The front wheel of a rubber track sits in a sliding yoke with a recoil spring behind it, and this bar is the yoke's back: it joins the two side arms and takes the spring's push. The arms are 36 mm high with inner faces 103 mm apart. An M16 screw passes through midway between them, 6 mm above their centre line; its 24 mm hexagon head pulls on the front face, and a 62 mm round spring seat bears on the rear. Spring force runs from 4.1 kN at rest to 7.1 kN at full recoil. The yoke slides in a channel 124 mm wide inside, whose roof is 37 mm above the screw. Eighty a year, for use under water and in grit.

The bar is a short beam, held at its ends by the arms and loaded in the middle by the spring. I make it 103 mm long, to fit between the arms, and 15 mm thick. As a simple beam, 7.1 kN × 103 mm / 4 is 183 N m. At the middle the 17.5 mm screw hole leaves 38.5 mm of the 56 mm height, so the stress is 127 MPa, which S355 carries with room for shocks.

The 56 mm height backs nearly all of the 62 mm spring seat. It also covers the full height of both arms, though they sit 6 mm low, so each weld runs the arm's whole depth. Above the screw it stands 28 mm, 9 mm under the channel's roof.

It is laser cut from plate with the hole and 4 mm corners, then welded and painted with the yoke. Nothing needs machining, because the screw has clearance.

The part in FreeCAD (millimetres):

```python
"""Yoke bar."""

import FreeCAD as App
import Part
from FreeCAD import Vector

CLEAR = {3: 3.4, 4: 4.5, 5: 5.5, 6: 6.6, 8: 9, 10: 11, 16: 17.5}
BEAM_T = 6
BEAM_W = 136
BEAM_IN = BEAM_W - 2 * BEAM_T
YOKE_T = 10
YOKE_BAR = (56, 15)
YOKE_PLAY = 0.5
YOKE_GAP = BEAM_IN - 2 * (YOKE_T + YOKE_PLAY)
TENSION_SCREW = (16, 300)


def make_yoke_bar():
    """The spring holds it against the tension screw's head."""
    width, height = YOKE_BAR
    bar = Part.makeBox(YOKE_GAP, width, height, Vector(-YOKE_GAP / 2, -width / 2, 0))
    corners = [e for e in bar.Edges if e.BoundBox.ZLength > height / 2]
    bar = bar.makeFillet(4, corners)
    return bar.cut(Part.makeCylinder(CLEAR[TENSION_SCREW[0]] / 2, height))


result = make_yoke_bar()
Part.show(result)
```
